We need the outer pane of a toy robot's face. It must look dark and unbroken when the eyes are off, and let blue LED light through when they are on.

Datum: floor, middle plane and shell seam; the front is −y. The head is an ellipsoid centred at y = 0.5, z = 61.2, with a half width of 23.9 mm and a radius of 22 mm about x. The pane lies on a black mask whose front runs 0.3 mm under that skin. The bezel round it stands 0.9 mm proud.

The bezel's opening is symmetrical, 39.2 mm wide at z = 60.5. It reaches from z = 50.3 to 73.5, and its lower edge rises to 53.2 in the middle. It narrows rearward by 1° a side. On the robot's right edge, at z = 61.3, the bezel has a hidden recess 0.5 mm deep and 2.6 mm high, which runs rearward from y = −12.3.

Children will touch and drop it. 200,000 a year.

The pane has to pass light, hide what is behind it and survive drops, so I choose smoked PC, injection moulded with both mould faces polished.

Front and back run parallel to the head's skin, at 0.7 mm above it and 0.3 mm below. This gives an even 1 mm wall, and the back lies flat on the mask for cementing by its rim. The front stays 0.2 mm below the bezel's crest.

The outline follows the opening with 0.1 mm of gap all round and the same 1° of draft. There are no holes, clips or bosses, because any of them would show through the pane. The gate sits on the right edge, where the bezel's recess takes what is left of it. It is 1.6 mm wide and stays behind y = −12.2, on the rear 0.5 mm of the edge, because further forward its stub would foul the bezel.

The part in build123d (millimetres):

```python
"""Visor. One smoked, unbroken pane, cemented by its rim on the eye mask."""

import math
from functools import cache
from build123d import *

DRAFT, RIB_DRAFT, NOTCH_DRAFT = 1, 0.6, 3.5  # degrees; this pane uses only the first
LEAN, RIB_LEAN, NOTCH_LEAN = (math.tan(math.radians(angle)) for angle in (DRAFT, RIB_DRAFT, NOTCH_DRAFT))
GAP = 0.1  # round covers and in seats
FAR = 30  # reaches beyond the shell
HEAD_Z, HEAD_HALF, HEAD_R, HEAD_SET = 61.2, 23.9, 22, 0.5
VISOR = [(0, 73.5), (6.6, 73), (12.7, 71.3), (17.1, 68.2), (19.3, 64), (19.6, 60.5), (18.7, 56.4), (15.9, 52.3), (12.3, 50.6), (8.9, 50.3), (5, 51.1), (2.2, 52.4), (0, 53.2)]
VISOR_RISE = 0.7
VISOR_T = 1


def toward(origin, distance, angle):
    return origin[0] + distance * math.cos(math.radians(angle)), origin[1] + distance * math.sin(math.radians(angle))


def bearing(a, b):
    return math.degrees(math.atan2(b[1] - a[1], b[0] - a[0]))


def both(points):
    """An outline from its left half."""
    return [*points, *[(-x, y) for x, y in reversed(points) if x]]


@cache
def face(rise):
    """The front of the head, and all surfaces that run parallel to it."""
    with BuildPart() as part:
        with BuildSketch(Plane((0, HEAD_SET, HEAD_Z))):
            Ellipse(HEAD_HALF + rise, HEAD_R + rise)
            split(bisect_by=Plane.XZ, keep=Keep.BOTTOM)
        revolve(axis=Axis((0, HEAD_SET, HEAD_Z), (1, 0, 0)))
    return part.part


def face_outline(half, grow, y):
    """A face outline at this depth, grown all round. It narrows to the rear by its draft."""
    points, out = both(half), grow + LEAN * (-HEAD_R / 2 - y)
    grown = [toward(p, out, bearing(a, b) + 90) for a, p, b in zip([points[-1], *points], points, [*points[1:], points[0]])]
    spacing = [0]
    for p, q in zip(points, [*points[1:], points[0]]):
        spacing.append(spacing[-1] + math.dist(p, q))
    return Edge.make_spline([(x, y, z) for x, z in grown], periodic=True, parameters=spacing)


def funnel(half, grow=0, to=0):
    """A prism of a face outline, from before the face back to y = to."""
    return Solid.make_loft([Wire([face_outline(half, grow, y)]) for y in (-FAR, to)], ruled=True)


with BuildPart() as visor:
    add(face(VISOR_RISE))
    add(funnel(VISOR, -GAP), mode=Mode.INTERSECT)
    add(face(VISOR_RISE - VISOR_T), mode=Mode.SUBTRACT)

result = visor.part
```
